- Sits on a fixed wheel pin between two bearings, spaces their inner rings and leads grease to both.
- Pin: 49.96 mm diameter, with a 40 mm tapered tip. It is pushed through after the wheel has been assembled, so the sleeve must wait near the axis without it.
- Inner rings: 50 mm bore, 60 mm outside, with 1 mm edge chamfers, 20 mm apart.
- Round the sleeve turns a ring of 80 mm bore.
- Grease comes out of a 6 mm wide groove round the pin, midway between the bearings. It must reach the rollers, which lie outside the 60 mm inner rings.
- Axial load: up to 5 kN.
- Needed: 200 a year.

Without the pin a plain spacer would drop into the bearing gap and block the bore. So this one has a collar of 78 mm diameter and 8 mm width. Inside the 80 mm ring it can sag by only 1 mm, and the pin's 40 mm tip finds the 50.1 mm bore and lifts it to centre.

The body is 59.8 mm outside and 20 mm long, so it bears on the inner rings only. Between their chamfers 5 kN gives about 10 MPa.

The collar would dam the grease, so it becomes the distributor. A 5 mm cross hole takes grease from the pin's groove out through the collar on both sides. Two 6 mm holes along the axis, 68.9 mm apart, cross it there and open toward both bearings, outside their inner rings.

It is turned from C45 tube, then drilled.

CAD program (build123d, mm):

```python
"""Middle sleeve. Grease comes out through its collar, and goes to both bearings."""

from build123d import *

BEARING_BORE = 50
BEARING_D = 90
BEARING_LIP = 79
BEARING_GAP = 20
SEAL_BORE = 60
JIG_PLAY = 0.2
LAND_D = SEAL_BORE - JIG_PLAY  # outside of the body
RING_D, RING_BORE = BEARING_D - 0.3, BEARING_LIP + 1
SLEEVE_BORE = BEARING_BORE + 0.1
MIDDLE_COLLAR = (RING_BORE - 2, 6, BEARING_GAP - 6)  # keeps the sleeve within 1 of the axis while the pin is out
MIDDLE_PORTS = (LAND_D + MIDDLE_COLLAR[0]) / 2
GREASE_HOLE = 5


def pair(dx, x=0, y=0):
    return [(x - dx / 2, y), (x + dx / 2, y)]


def sized(d, points):
    return [(x, y, d) for x, y in points]


ON_FLOOR = (Align.CENTER, Align.CENTER, Align.MIN)


def holes(rows):
    """Round holes from rows of x, y and diameter."""
    with BuildSketch() as sketch:
        for x, y, d in rows:
            with Locations((x, y)):
                Circle(d / 2)
    return sketch.sketch


def sleeve(outer, bore, length, edge=0.5):
    with BuildPart() as part:
        Cylinder(outer / 2, length, align=ON_FLOOR)
        Cylinder(bore / 2, length, align=ON_FLOOR, mode=Mode.SUBTRACT)
        if edge:
            chamfer(part.edges().filter_by(GeomType.CIRCLE), edge)
    return part.part


def collared_sleeve(length, collar):
    d, start, end = collar
    with BuildPart() as part:
        add(sleeve(LAND_D, SLEEVE_BORE, length))
        with Locations((0, 0, start)):
            add(sleeve(d, SLEEVE_BORE, end - start, 0))
    return part.part


with BuildPart() as part:
    add(collared_sleeve(BEARING_GAP, MIDDLE_COLLAR))
    with Locations((0, 0, BEARING_GAP / 2)):
        Cylinder(GREASE_HOLE / 2, RING_D, rotation=(0, 90, 0), mode=Mode.SUBTRACT)
    extrude(holes(sized(GREASE_HOLE + 1, pair(MIDDLE_PORTS))), BEARING_GAP, mode=Mode.SUBTRACT)

result = part.part
```
